A toothed belt drives a strain-wave reducer in a robot's elbow, and a hollow shaft joins the two. Two motor cables run through its middle in a separate tube, 16 mm outside, that doesn't spin with it.

Count distances back from the reducer's input face. The input hub is 42 mm across with six M3 threads on 35.5 mm; the reducer's case begins 6 mm beyond the face. A 25 × 37 × 7 mm ball bearing sits between 150.8 and 157.8 mm and is pushed toward the reducer by a spring washer. The belt pulley, bore 25 mm with a 3 mm key, sits between 165 and 182.7 mm. A bush on the cable tube starts at 185.5 mm.

The shaft turns at up to 2,750 rpm. The motor's peak brings 5.7 N m. We build 120 a year.

The cable tube and the bearing leave little wall between them. A 19 mm bore clears the tube by 1.5 mm all round and leaves 3 mm of steel under the bearing. Torsion there is only about 3 MPa at the motor's peak.

The keyway is the thin spot. I keep it 1.8 mm deep, so 1.2 mm remains above the bore. The 16 mm key sees 5.7 / 0.0125 = 456 N, about 30 MPa on its flank.

I turn the shaft from C45 and mill the keyway. The bearing's journal is 0.01 mm over size for a light press. Behind it the diameter drops slightly, so bearing and pulley slide on easily. A 28 mm shoulder takes the spring's push.

At the reducer a 48 mm flange has a 3 mm rim round the input hub, which centres it, and six holes for the M3 screws. The other end stops 1 mm short of the bush.

The part in FreeCAD (millimetres):

```python
"""Roll shaft. z points toward the reducer, whose input face lies on z = 96.5; a place so far back from that face is at 96.5 less the distance."""

import math
import FreeCAD as App
import Part
from FreeCAD import Vector

CLEAR = {3: 3.4, 4: 4.5, 5: 5.5, 6: 6.6, 8: 9, 10: 11, 12: 13.5, 16: 17.5}
TIGHT = 0.01  # a journal for a bearing is so much over size
LEAD_IN = 0.5  # chamfer on turned edges and seats


def ring(count, d, start=0):
    return polar(d, [start + 360 * k / count for k in range(count)])


def polar(d, angles):
    return [(d / 2 * math.cos(math.radians(a)), d / 2 * math.sin(math.radians(a))) for a in angles]


def drill(shape, spots, z, d, depth):
    return shape.cut([Part.makeCylinder(d / 2, depth, Vector(x, y, z - depth)) for x, y in spots])


def broken(profile, edge=LEAD_IN):
    """A turned profile of (diameter, z), anticlockwise, with its square outside corners chamfered."""
    out = []
    for a, b, c in zip(profile[-1:] + profile, profile, profile[1:] + profile[:1]):
        u = Vector((b[0] - a[0]) / 2, b[1] - a[1], 0)
        v = Vector((c[0] - b[0]) / 2, c[1] - b[1], 0)
        shortest = min(u.Length, v.Length)
        u.normalize()
        v.normalize()
        if b[0] and shortest > 2.5 * edge and u.cross(v).z > 0.999:
            out += [(b[0] + 2 * edge * w.x, b[1] + edge * w.y) for w in (-u, v)]
        else:
            out.append(b)
    return out


def half_section(profile, edge=LEAD_IN):
    """The face that a turned piece is revolved from."""
    points = [Vector(d / 2, 0, z) for d, z in (broken(profile, edge) if edge else profile)]
    return Part.Face(Part.makePolygon(points + points[:1]))


ELBOW_REAR = -55
ROLL_SEAT = 130
ROLL_IN = -33.5
ROLL_INPUT = 42
ROLL_IN_BOLTS = ring(6, 35.5)
ROLL_PLATE_T = 10
WAVE_WASHER = (31, 36.6, 0.4, 1.7)
ROLL_BACK = ELBOW_REAR - ROLL_PLATE_T
ROLL_BEARING = (25, 37, 7)
ROLL_LIP = ROLL_BACK + 2
ROLL_BEARING_Z = ROLL_LIP + WAVE_WASHER[3]
SLEEVE_Z = (-95, 191)
BUSH_SEAT = 6
ROLL_KEY, ROLL_KEY_L, ROLL_PULLEY_Z = 3, 16, ROLL_BACK - 3.5  # a small key for the thin wall; the motor's peak presses it with 30 MPa
ROLL_KEY_AT = Vector((ROLL_BEARING[0] - 1.2 * ROLL_KEY) / 2, 0, ROLL_PULLEY_Z - 9)
ROLL_FLANGE_Z = ROLL_SEAT + ROLL_IN
ROLL_SHAFT_END, ROLL_SHOULDER = SLEEVE_Z[0] + BUSH_SEAT + 1, ROLL_BEARING_Z + ROLL_BEARING[2]
ROLL_SHAFT = [(19, ROLL_SHAFT_END), (ROLL_BEARING[0] - 2 * TIGHT, ROLL_SHAFT_END), (ROLL_BEARING[0] - 2 * TIGHT, ROLL_BACK - 1), (ROLL_BEARING[0] + TIGHT, ROLL_BACK + 1),
              (ROLL_BEARING[0] + TIGHT, ROLL_SHOULDER), (28, ROLL_SHOULDER), (28, ROLL_FLANGE_Z - 6), (48, ROLL_FLANGE_Z - 6), (48, ROLL_FLANGE_Z + 3), (ROLL_INPUT, ROLL_FLANGE_Z + 3), (ROLL_INPUT, ROLL_FLANGE_Z), (19, ROLL_FLANGE_Z)]


def key_outline(at, key, length):  # DIN 6885 A
    """A key's face that looks along x, with its length along z."""
    r, h = key / 2, (length - key) / 2
    a, b = at + Vector(0, -r, -h), at + Vector(0, r, -h)
    c, d = at + Vector(0, r, h), at + Vector(0, -r, h)
    return Part.Face(Part.Wire([
        Part.Arc(a, at + Vector(0, 0, -length / 2), b).toShape(),
        Part.LineSegment(b, c).toShape(),
        Part.Arc(c, at + Vector(0, 0, length / 2), d).toShape(),
        Part.LineSegment(d, a).toShape(),
    ]))


shaft = half_section(ROLL_SHAFT).revolve(Vector(0, 0, 0), Vector(0, 0, 1), 360)
shaft = drill(shaft, ROLL_IN_BOLTS, ROLL_FLANGE_Z, CLEAR[3], 6)
shaft = shaft.cut(key_outline(ROLL_KEY_AT, ROLL_KEY, ROLL_KEY_L).extrude(Vector(ROLL_KEY, 0, 0)))

result = shaft
Part.show(result)
```
